- Stiffens the sheet column at the front left of a sachet machine's cabinet. Each machine takes two, so 600 a year.
- The column is folded from 2 mm stainless 304 and is open at the rear. Inside, its side walls stand 231 mm apart, its bends have a 2 mm radius, and a return flange lies 96 mm behind the front sheet.
- Lower place: underside 20 mm above the axis of the belt take-up, which passes through the front sheet midway between the walls. The take-up's parts fill a 12 mm radius round that axis. It pushes the front sheet outward with 300 N.
- Upper place: underside 12 mm below the column's top edge. A control box hangs on the front sheet, and its top bolts pull forward 23.5 mm below the rib.
- Fine powder may settle on it.

The front sheet alone is too soft for the take-up. Taken as a strip 100 mm wide, 2 mm thick and 231 mm long, it would bend by about 6 mm under 300 N (FL³/48EI).

The rib is therefore a flat plate set on edge against that sheet, 3 mm thick and 45 mm deep. Its I is 3 × 45³ / 12 = 22,800 mm⁴, which brings the same sum down to 0.02 mm. Its rear edge stays 51 mm in front of the return flange.

It is 231 mm long, so its ends meet both side walls and can be welded to them. Its front edge must be welded to the front sheet as well, in short stitches along its length: the take-up and the box's bolts both draw that sheet away from the rib, and without these welds it would bend as if alone. The two front corners have a 2 mm radius to sit in the column's bends; the rear corners are square.

It is stainless 304, like the column, so the two weld together and need no paint. The laser cuts the whole outline and nothing has to be bent. One pattern serves both heights.

The part in CadQuery (millimetres):

```python
"""Column rib: x from the middle of the cabinet, y from the outside of the column's front sheet to the rear, z up from the rib's underside."""

import cadquery as cq

HALF = 280  # half the width of base and cabinet
SKIN = 2
INNER = HALF - SKIN  # the column's left wall has its inner face at x = -INNER
BOX_X = -45

RIB_W = 45
RIB_T = 3

rib = (
    cq.Workplane("XY", origin=(-INNER, SKIN, 0))
    .box(BOX_X - SKIN + INNER, RIB_W, RIB_T, centered=False)
    .edges("|Z and <Y")
    .fillet(SKIN)
)

result = rib
```
